A control box on an orchard robot needs a cover that keeps out rain and dust and can be taken off to change fuses.

- Box: 240 x 150 mm outside, with a flange turned outward at each short end. The long sides end in bare 1.5 mm edges.
- M5 threads in the flanges, at ±132 mm lengthwise and ±50 mm across from the middle.
- A sponge gasket, 287 x 156 mm, lies on the rim. It is 5 mm thick and is squeezed to 3, where washers round the screws stop the cover.
- Cable glands on one long side begin 23 mm below the rim.
- -10 to 45 °C, vibration.
- 100 a year.

All four screws are near the short ends, so the long edges must press the gasket over 264 mm with no screw between. A flat 1.5 mm sheet would bow up there and leak. I fold both long edges down 12 mm, which stiffens exactly these spans.

The lips do a second job: they hang outside the gasket, 1.5 mm clear of it, and end 9 mm below the rim, so water drips off before it reaches the seal. The glands start 14 mm lower still.

The top is 287 mm long, like the gasket, and 162 mm wide over the lips. The short ends stay flat, since flange and screws hold them. Four 5.5 mm holes take the M5 screws, which come down on the stop washers, so the gasket is never crushed. It is laser cut from aluminium 5052, folded twice and powder coated.

The model, in FreeCAD:

```python
"""Box lid."""

import FreeCAD as App
import Part
from FreeCAD import Vector

CLEAR = {4: 4.5, 5: 5.5, 6: 7, 10: 11, 12: 13.5}  # clearance holes
BOX = (240, 150, 70)
BOX_T = 1.5
BOX_FLANGE = 22
BOX_LID_SCREW_Y = 50


def grid(size, centre=(0, 0)):
    """The corners of a rectangular hole pattern."""
    return [(centre[0] + i * size[0] / 2, centre[1] + j * size[1] / 2) for i in (1, -1) for j in (1, -1)]


def block(x, y, bottom, top, r):
    """A block from -x to x and -y to y, with its two long top edges rounded."""
    box = Part.makeBox(2 * x, 2 * y, top - bottom, Vector(-x, -y, bottom))
    edges = [e for e in box.Edges if abs(e.CenterOfMass.x) < 0.01 and abs(e.CenterOfMass.z - top) < 0.01]
    return box.makeFillet(r, edges)


def holes(points, d, depth):
    """Round holes from the XY plane, depth along +z."""
    return [Part.makeCylinder(d / 2, depth, Vector(px, py, 0)) for px, py in points]


BOX_LID_SCREWS = grid((BOX[0] + BOX_FLANGE + 2, 2 * BOX_LID_SCREW_Y))
BOX_LID = (BOX[0] + 2 * (BOX_FLANGE + BOX_T), BOX[1] + 6)

x, y = BOX_LID[0] / 2, BOX_LID[1] / 2 + BOX_T

# The inner bend radius is BOX_T
outside = block(x, y + BOX_T, -12, BOX_T, 2 * BOX_T)
inside = block(x, y, -12, 0, BOX_T)
part = outside.cut(inside)
part = part.cut(holes(BOX_LID_SCREWS, CLEAR[5], BOX_T))

result = part.removeSplitter()
Part.show(result)
```
